Behind each shoulder of our robot a lead comes out of the joint and goes back into the arm 50 mm away. It must not catch on anything. Design its cover.

Datum: joint axis on the bracket's rear face; x points to the lead's second hole, z away from the bracket.

- A cap of 58 mm diameter, 3 mm high, with flush screws, lies round the axis. The lead leaves through its middle.
- The second hole is at x = 50, 9 mm wide, with a rubber bush.
- M3 threads at (37, ±11), in a 7 mm wall.
- The lead is flat, 5 x 1.5 mm, and wants to run about 6.5 mm above the bracket.

Left and right arms are mirror images. Cover and bracket move together, so the lead stays still under it. 200 a year, knocks only.

If the cover is symmetric about the line between the two holes, one kind serves both arms, so I draw it that way: a teardrop with a 16 mm radius over the joint and 8.5 mm over the second hole.

It is printed in PA12 and 11 mm high. A channel 11 mm wide and 8.5 mm deep runs from hole to hole and leaves a 2.5 mm roof. Above the 3 mm cap, 5.5 mm of height remain for a lead 1.5 mm thick, so it can turn without being pressed.

The underside has a round recess, 58.8 mm across and 3.3 mm deep, which lets the cover pass over the cap and still lie flat on the bracket.

Two lugs, 4 mm thick, reach out to the threads at y = ±11. The screw heads sink 1 mm into them. These lugs stand clear of the cap's edge. The outer rim is rounded by 3 mm, so that sleeves and cables slide over it.

The part in build123d (millimetres):

```python
"""Lead cover. Hides the lead behind the shoulder"""

import math
from types import SimpleNamespace as Sizes
from build123d import *

Z = Vector(0, 0, 1)
SCREW = {m: Sizes(pitch=p, clear=c, bore=b, head=h, sunk=s, key=k) for m, p, c, b, h, s, k in (
    (1.6, 0.35, 1.8, 3.3, 3, 3.6, 1.5), (2, 0.4, 2.4, 4.3, 3.8, 4.48, 1.5), (2.5, 0.45, 2.9, 5.1, 4.5, 5.6, 2),
    (3, 0.5, 3.4, 6.2, 5.5, 6.72, 2.5), (4, 0.7, 4.5, 7.8, 7, 8.96, 3), (5, 0.8, 5.5, 9.5, 8.5, 11.2, 4),
    (6, 1, 6.6, 11, 10, 13.44, 5), (8, 1.25, 9, 14.5, 13, 17.92, 6))}


def polar(r, angle):
    return r * math.cos(math.radians(angle)), r * math.sin(math.radians(angle))


def outline(corners, plane=Plane.XY):
    """A face through corners (u, v) or (u, v, radius of the rounding there)."""
    points, ends = [Vector(*c[:2]) for c in corners], []
    for k, (corner, p) in enumerate(zip(corners, points)):
        a, b = (points[k - 1] - p).normalized(), (points[(k + 1) % len(points)] - p).normalized()
        r, half = corner[2] if len(corner) > 2 else 0, math.radians(a.get_angle(b)) / 2
        ends.append((p + a * (r / math.tan(half)), p + (a + b).normalized() * (r / math.sin(half) - r), p + b * (r / math.tan(half))) if r else (p, None, p))
    edges = []
    for (start, middle, end), following in zip(ends, ends[1:] + ends[:1]):
        edges += [Edge.make_three_point_arc(start, middle, end)] if middle else []
        edges += [Edge.make_line(end, following[0])] if (end - following[0]).length > 1e-5 else []
    return plane * Face(Wire(edges))


def belt(circles, plane=Plane.XY):
    """A face inside a band drawn round circles (u, v, r): r = 0 is a corner, r < 0 a hollow."""
    lines, solid = [], [c for c in circles if c[2] >= 0]
    if sum(a[0] * b[1] - a[1] * b[0] for a, b in zip(solid, solid[1:] + solid[:1])) < -1e-6:
        circles = circles[::-1]
    for (u, v, r), (u2, v2, r2) in zip(circles, circles[1:] + circles[:1]):
        angle = math.degrees(math.atan2(v2 - v, u2 - u) - math.acos((r - r2) / math.hypot(u2 - u, v2 - v)))
        lines.append((Vector(u, v) + Vector(*polar(r, angle)), Vector(u2, v2) + Vector(*polar(r2, angle)), angle))
    edges = []
    for (u, v, r), before, after in zip(circles, lines[-1:] + lines[:-1], lines):
        swept = (after[2] - before[2]) % 360 - 360 * (r < 0)
        edges += [Edge.make_three_point_arc(before[1], Vector(u, v) + Vector(*polar(r, before[2] + swept / 2)), after[0])] if r else []
        edges.append(Edge.make_line(after[0], after[1]))
    return plane * Face(Wire(edges))


def disc(u, v, r, plane=Plane.XY):
    return plane * Face(Wire.make_circle(r, Plane((u, v, 0))))


def push(faces, way, mode=Mode.ADD):
    """Extrudes faces along the vector way."""
    extrude(faces, amount=way.length, dir=way.normalized(), mode=mode)


def cut(faces, way):
    push(faces, way, Mode.SUBTRACT)


def sink(places, steps):
    """Cuts a round hole of steps (radius, depth) under each place."""
    tool = Solid.revolve(outline([(0, -steps[0][1]), *((r, -d) for r, d in steps), *([(0, -steps[-1][1])] if steps[-1][0] else [])], Plane.XZ), 360, Axis.Z)
    with Locations(*places):
        add(tool, mode=Mode.SUBTRACT)


def counterbore(places, m, depth, above):
    """For cap screws whose heads bear at the places; the recess rises by above."""
    s = SCREW[m]
    sink(places, [(s.bore / 2, -above), (s.bore / 2, 0), (s.clear / 2, 0), (s.clear / 2, depth)])


def drop(u0, v0, r0, u1, v1, r1, plane):
    """A teardrop: the band round two circles."""
    return belt([(u0, v0, r0), (u1, v1, r1)], plane)


CAPS = {"17": (20, 10, 29, 3, 24.5, 3, 10), "14": (15, 9, 29, 3, 25, 3, 8), "8": (10, 4.5, 14.5, 1.5, 12.2, 2, 6)}
SHOULDER_LEAD = Vector(40, 0, -30)
LEAD_COVER_LUGS = [(37, -11), (37, 11)]
LEAD_COVER_SCREWS = [Pos(*p, 3) for p in LEAD_COVER_LUGS]

end = SHOULDER_LEAD.length
with BuildPart() as cover:
    push(drop(0, 0, 16, end, 0, 8.5, Plane.XY), Z * 11)
    fillet(cover.faces().sort_by(Axis.Z)[-1].edges(), 3)
    push(belt([(*p, 5) for p in LEAD_COVER_LUGS]), Z * 4)
    cut(disc(0, 0, CAPS["14"][2] + 0.4), Z * 3.3)
    cut(drop(0, 0, 5.5, end, 0, 5.5, Plane.XY), Z * 8.5)
    counterbore(LEAD_COVER_SCREWS, 3, 3, 10)

result = cover.part
```
